A servo's steel pin, 2.5 mm across, steers a model boat by sliding in a slot under its wooden tiller. The tiller gets wet and swells, so the slot needs a lining that stays true. That lining is your part.

Measure from the rudder's axis, forward along the tiller. The pin's centre is at 18 mm when the helm is central and at 26 mm at full helm. While the servo is being set up it may reach 30.3 mm. The tiller slopes a little, so the pin rises into it from below by 2.7 mm when the helm is central, 3 mm at full helm and 3.2 mm at the set-up position.

The tiller is an 8 mm round rod and must keep at least 3 mm of wood above the lining. Total slack at the rudder from this fit should stay under half a degree. Worst push on one flank: 69 N.

Slack sets the slot's width. At 2.6 mm the pin has 0.1 mm of play, which at 18 mm from the axis is 0.3°. To hold that, both flanks are milled from one zero. C360 brass cuts cleanly and does not swell or rust.

The slot is 18 mm long overall, so the pin's centre can run from 16.3 to 31.7 mm. That covers normal travel and the set-up position without touching an end.

The wall is 1 mm all round, for an outside of 20 × 4.6 mm. This leaves wood on both sides in an 8 mm rod. A height of 4.2 mm gives the pin at least 1 mm above its tip and leaves 3.8 mm of wood over the lining's middle. But the rod is round, and over the lining's outer edges, 2.3 mm off centre, 3.27 − 0.2 = 3.07 mm is left, just over the need. A height of 4.5 mm would leave only 2.8 mm there, 0.2 mm short. The tiller's designer is asked to make the pocket 4.2 mm deep too, not 4.5 mm. The round pin meets the flat flank along a line, so with 3 mm engaged the worst push peaks at about 650 MPa by Hertz's formula. Half-hard C360 yields at about 310 MPa, so the flank may take a faint mark. At that pressure a strip 69 / (3 × 310) = 0.07 mm wide carries the push, and the pin sinks in by less than 0.001 mm, which is nothing beside the 0.1 mm of play. The ring is open top and bottom, so it is cut straight through.

The model, in CadQuery:

```python
"""Tiller liner: x runs aft from the rudder's axis, so forward is minus x; z runs up from the tiller's underside."""

import cadquery as cq

DRIVE_PIN_D = 2.5
TILLER_D = 8
SLOT_X, SLOT_W, SLOT_ROOF = (-33, -15), DRIVE_PIN_D + 0.1, 0.2  # the drive pin's slot, with room for 60 degrees at the servo and 3 mm of wood over the liner's edges
LINER_WALL, LINER_H = 1, TILLER_D / 2 + SLOT_ROOF  # brass, so that the slot stays true when the tiller is wet


def pin_slot(wall=0):
    """The drive pin's slot, or an outline so far outside it."""
    return (
        cq.Workplane("XY")
        .center(sum(SLOT_X) / 2, 0)
        .slot2D(SLOT_X[1] - SLOT_X[0] + 2 * wall, SLOT_W + 2 * wall)
    )


liner = pin_slot(LINER_WALL).extrude(LINER_H).cut(pin_slot().extrude(LINER_H))

result = liner
```
